Two small flanged ball bearings carry a model-size wheel axle, and a nut on the axle clamps their inner rings together. This part goes between the rings and takes the clamping force.
- Housing: a through bore of 9.99, eased to 10.02 at the outer bearing, with end faces 23.0 apart that the bearing flanges meet.
- Each bearing reaches 3.2 into the bore. Inner ring: 5 bore, 6.5 outside. The shields lie 0.2 below the ring faces.
- The balls must not be preloaded when the nut is tight. The outer bearing can slide.
- Axle: 4.98, with a 0.6 chamfer. It is pushed in last, when nobody can see or reach this part.
- Quantity: 120 a year.

Between the bearings there is 23.0 − 2 × 3.2 = 16.6 mm. I make the spacer 16.7, so the nut clamps spacer and inner rings solid while the sliding bearing's flange stands 0.1 off its face. No clamping force passes through the balls.

It is turned from 303 stainless bar, 7 outside and 5.1 inside. The 7 mm ends overhang the inner rings slightly, but the shields are recessed and stay clear.

Blind assembly decides the rest. A plain 7 mm tube could drop 1.5 mm off centre in the bore and block the axle. A collar 9.5 across and 3 wide at mid-length limits that to about 0.25 mm, which the 0.3 chamfer at the bore's mouth and the axle's own chamfer can pick up. Both ends are alike, so it can't go in backwards.

CAD program (CadQuery, mm):

```python
"""Bearing spacer."""

import cadquery as cq

LEAD_IN = 0.3
POST_T = 12
KNUCKLE_NOSE = 17
BEARING_W = 4
BEARING_FLANGE = 0.8
SLEEVE_D = 7
SLEEVE_BORE = 5.1
SLEEVE_PILOT_D = 9.5
SLEEVE_PILOT_L = 3
SLEEVE_OVER = 0.1  # the axle nut clamps the inner rings only, and the outer bearing's flange stands off by this
SLEEVE_L = POST_T / 2 + KNUCKLE_NOSE + 2 * (BEARING_FLANGE - BEARING_W) + SLEEVE_OVER

pilot = (
    cq.Workplane("XY", origin=(0, 0, SLEEVE_L / 2))
    .circle(SLEEVE_PILOT_D / 2)
    .extrude(SLEEVE_PILOT_L / 2, both=True)
)
rims = cq.selectors.RadiusNthSelector(0) + cq.selectors.RadiusNthSelector(-1)
spacer = (
    cq.Workplane("XY")
    .circle(SLEEVE_D / 2)
    .extrude(SLEEVE_L)
    .union(pilot)
    .faces(">Z")
    .workplane()
    .hole(SLEEVE_BORE)
    .edges(rims)
    .chamfer(LEAD_IN)
)

result = spacer
```
